Eight of these posts keep the two decks of a drone's centre frame 52 mm apart, together with the roots of the four arms, which are 52 mm high and screwed to both decks. Each deck is 2 mm sheet with a 3.4 mm hole at every post, and an M3 x 8 button screw comes in from each side. A battery and hose hang from the lower deck; shared by eight posts, they pull with at most 60 N on each. A ninth post stands on a 1.5 mm sheet wall, held by one such screw, and blocks the handle of a battery put in backwards. The eight stand in damp air under a cover, the ninth in spray. With 200 drones a year, that makes 1,800.

A plain round post does both jobs, so one part serves all nine places. It is turned from 6061-T6 bar, 7 mm across and 52 mm long, and anodised against the damp.

Both ends have an M3 thread with 10 mm of full depth. The screw reaches 6 mm in through a deck and 6.5 mm through the thinner wall, so it never bottoms. Around the thread 2 mm of metal remains. The 60 N pull over about 31 mm² is only 2 MPa; the seat under the sheet and the thread set the diameter, not the load.

The length matters most, because eight posts must hold the decks parallel and match the 52 mm of the arm roots, or their screws bow the sheet: both faces are turned square, and the length is held to ±0.1 mm. Their edges are broken by 0.3 mm so that no burr lifts the sheet.

The model, in build123d:

```python
"""Spacer."""

from build123d import *

PITCH = {3: 0.5, 4: 0.7, 6: 1}
DECK_H = 52
SPACER_D, SPACER_THREAD = 7, 10
LOW = (Align.CENTER, Align.CENTER, Align.MIN)


def turned(points):
    """A solid of revolution about z through the points (radius, z)."""
    with BuildPart() as part:
        with BuildSketch(Plane.XZ):
            Polygon(*points, align=None)
        revolve(axis=Axis.Z)
    return part.part


def drilled(at, along, d, depth, point=0.0):
    """What a drill takes away from a point on a face; a tapped hole ends in the tap drill's point."""
    outline = [(0, -0.01), (d / 2, -0.01), (d / 2, depth)]
    if point:
        outline += [(point / 2, depth), (point / 2, depth + 3 * (d - point)), (0, depth + 3 * (d - point) + 0.3 * point)]
    else:
        outline += [(0, depth)]
    return Plane(origin=at, z_dir=along) * turned(outline)


def tapped(at, along, d, depth):
    return drilled(at, along, d, depth, d - PITCH[d])


with BuildPart() as spacer:
    Cylinder(SPACER_D / 2, DECK_H, align=LOW)
    chamfer(spacer.edges().filter_by(GeomType.CIRCLE), 0.3)
    add(tapped((0, 0, 0), (0, 0, 1), 3, SPACER_THREAD), mode=Mode.SUBTRACT)
    add(tapped((0, 0, DECK_H), (0, 0, -1), 3, SPACER_THREAD), mode=Mode.SUBTRACT)

result = spacer.part
```
